This shaft joins a gearmotor to one driven wheel of a restaurant robot. Measure everything from the outer face of the outer bearing.

- Two 6201 bearings (12 × 32 × 10 mm) sit at 0 to 10 and 16 to 26 mm inward.
- A coupling with a 12 mm bore starts 32 mm inward and can take 14.5 mm of shaft. Its set screw bears at 38 mm.
- The wheel hub, bore 12 mm, runs 25 mm outward. It has a keyway for a 4 × 4 × 18 mm key and must be drawn up against the bearing's inner ring.
- The middle of the tyre is 25 mm outward.

Worst load is 270 N on the tyre, half the loaded robot, with 2.9 N m of peak torque at up to 150 rpm. Floors may be wet. Two per robot, 600 a year.

The wheel overhangs the outer bearing's middle by 30 mm, so the shaft bends with 270 × 30 = 8.1 N m. At 12 mm diameter that is 48 MPa, which suits plain C45 steel. The torque adds little.

It is turned from both ends. A collar, 16 mm in diameter and 6 mm wide, fills the gap between the bearings and locates both inner rings. The bearing seats are ground to 12.01 mm in one holding for a light press. The ends are 11.97 mm, so coupling and hub slip on.

A flat 0.5 mm deep and 13 mm long takes the coupling's set screw, so a burr there cannot jam the bore. The keyway is 2.5 mm deep. An M5 thread in the outer end takes the screw that draws the hub home. The shaft is 70.5 mm long and stops 0.5 mm short of the hub's face, so the washer clamps the hub and not the shaft.

CAD program (CadQuery, mm):

```python
"""Axle, along z from its inner end outward; the outer face of the outer bearing is at z = 46.

Values named X are measured from the robot's middle, where that face is at 185.
"""

import cadquery as cq

LEAD_IN = 0.5
BEARING = (12, 32, 10)
BLOCK = (30, 50)
BLOCK_X = 155
BEARING_SPAN = 26
BLOCK_END = BLOCK_X + BLOCK[0]
FLAT = 0.5
AXLE_FLAT_L = 13
HUB_L = 25
AXLE_X, AXLE_COLLAR_D, AXLE_TAP, KEY, KEY_X, KEY_DEPTH = (139, BLOCK_END + HUB_L - 0.5), 16, 14, (18, 4), 198, 2.5  # key DIN 6885 A 4x4x18


def turned(profile):
    """The half section through points (r, z)."""
    return cq.Workplane("XZ").polyline(profile).close()


INNER_BEARING_X, OUTER_BEARING_X = BLOCK_END - BEARING_SPAN, BLOCK_END - BEARING[2]
AXLE_L = AXLE_X[1] - AXLE_X[0]
SEAT_D, END_D = BEARING[0] + 0.01, BEARING[0] - 0.03  # 12 m5 under the bearings, a slip fit at the ends
AXLE_STEPS = [x - AXLE_X[0] for x in (INNER_BEARING_X, INNER_BEARING_X + BEARING[2], OUTER_BEARING_X, BLOCK_END)]

a, b, c, d = AXLE_STEPS
end, seat, collar = END_D / 2, SEAT_D / 2, AXLE_COLLAR_D / 2
axle = turned([(0, 0), (end - LEAD_IN, 0), (end, LEAD_IN), (end, a), (seat, a), (seat, b), (collar, b), (collar, c), (seat, c), (seat, d), (end, d),
               (end, AXLE_L - LEAD_IN), (end - LEAD_IN, AXLE_L), (0, AXLE_L)]).revolve(360, (0, 0, 0), (0, 1, 0))

flat = (
    cq.Workplane("XY", origin=(0, BEARING[0] / 2 - FLAT, 0))
    .box(AXLE_COLLAR_D, 2, AXLE_FLAT_L, centered=(True, False, False))
)
keyway = (
    cq.Workplane("ZX", origin=(0, BEARING[0] / 2 - KEY_DEPTH, KEY_X - AXLE_X[0]))
    .slot2D(*KEY)
    .extrude(KEY[1])
)

result = (
    axle.cut(flat)
    .cut(keyway)
    .faces(">Z").workplane(origin=(0, 0, 0)).hole(2 * 2.5, AXLE_TAP - 3)
    .faces(">Z").workplane(origin=(0, 0, 0)).hole(2 * 2.1, AXLE_TAP)
)
```
